This panel closes the back of a machine bed, across the rear ends of two side covers. It has to come off straight to the rear while pipes and gas fittings stay where they are.

Datum: the middle of its lower edge. The side covers end 1160 mm to either side. They rise 560 mm and have a 35 mm radius at the top and 8 mm at the bottom. A separate lid is joined along the top edge. Four M6 spacers on the bed's welded frame carry the panel, at ±960 mm across and 40 and 375 mm up.

A fume pipe of 200 mm outside diameter comes through at 0 across, 270 mm up. Two gas fittings, 16 mm in diameter, come through 390 mm to the right as drawn from the front, at 150 and 270 mm up. The panel bears only its own weight and the lid's. Dry indoor air, 300 a year.

Nothing but its own weight and the lid loads this panel, and the lid stiffens its top edge. Flat 2 mm DC01 is enough, laser-cut with all its holes in one pass and then welded to the lid.

The outline follows the side covers: 2320 mm wide, 560 mm high, with 35 mm radii above and 8 mm below. The covers bend at the same 8 mm below, so the panel's lower corners lie flush; at 4 mm they would stand 1.7 mm outside.

The openings are sized for removal. The pipe's hole is 210 mm, which leaves 5 mm all round. The gas fittings are 16 mm across where they pass, so their 34 mm holes leave 9 mm all round. Once the outside hoses are unplugged, the panel can tilt a little on its way off and still miss the fittings.

Four level slots, 6.6 mm high and 12.6 mm long, take the M6 screws. They sit near the ends, where the frame is, and leave the middle free for the pipes. Round 6.6 mm holes would be too tight: they allow the spacers 0.6 mm of error over 1920 mm, and a welded frame can be 3 mm out. The slots give 3 mm either way and still leave spacers and screw heads a seat above and below. Upward they need no more play: the two spacers of a side stand in one plate, and the panel can tilt a little if one side sits higher.

The model, in CadQuery:

```python
"""Rear panel. z is the height above the floor: the brief's datum, the middle of the lower edge, lies at z = 210."""

import cadquery as cq

SHEET = 2
CLEAR = {3: 3.4, 4: 4.5, 5: 5.5, 6: 6.6, 8: 9, 10: 11, 12: 13.5}


def grid(us, vs):
    return [(u, v) for u in us for v in vs]


def pair(half, middle=0):
    return (middle - half, middle + half)


BED_Z = (160, 685)
SIDE_X = 960
RIDGE_HIGH = 85
EAVE_Z = BED_Z[1] - RIDGE_HIGH
DUCT = 240
SPIGOT = (200, 3, 1200)
DUCT_Z = EAVE_Z - DUCT / 2
BOSS_Z = (250, 585)
GAS_Z = pair(60, 420)
GAS_INLETS = grid([390], GAS_Z)
FLANK_X = 1160
SKIRT_Z = (210, 770)
SKIRT_R = 35
LONG_BEND = 8  # outer radius of the side covers' lower bends
REAR_HOLES = grid(pair(SIDE_X), BOSS_Z)
FRAME_PLAY = 3  # either way, for the welded frame's error

panel = (
    cq.Workplane("XY", origin=(0, 0, SKIRT_Z[0]))
    .box(2 * FLANK_X, SHEET, SKIRT_Z[1] - SKIRT_Z[0], centered=(True, False, False))
    .edges("|Y and <Z")
    .fillet(LONG_BEND)
    .edges("|Y and >Z")
    .fillet(SKIRT_R)
)

result = (
    panel.copyWorkplane(cq.Workplane("XZ"))
    .pushPoints(REAR_HOLES)
    .slot2D(CLEAR[6] + 2 * FRAME_PLAY, CLEAR[6])  # level, so that the screws still carry the weight
    .cutBlind(-SHEET)
    .pushPoints([(0, DUCT_Z)])
    .circle((SPIGOT[0] + 10) / 2)  # the panel slips over the fume pipe and the gas fittings
    .cutBlind(-SHEET)
    .pushPoints(GAS_INLETS)
    .circle(34 / 2)
    .cutBlind(-SHEET)
)
```
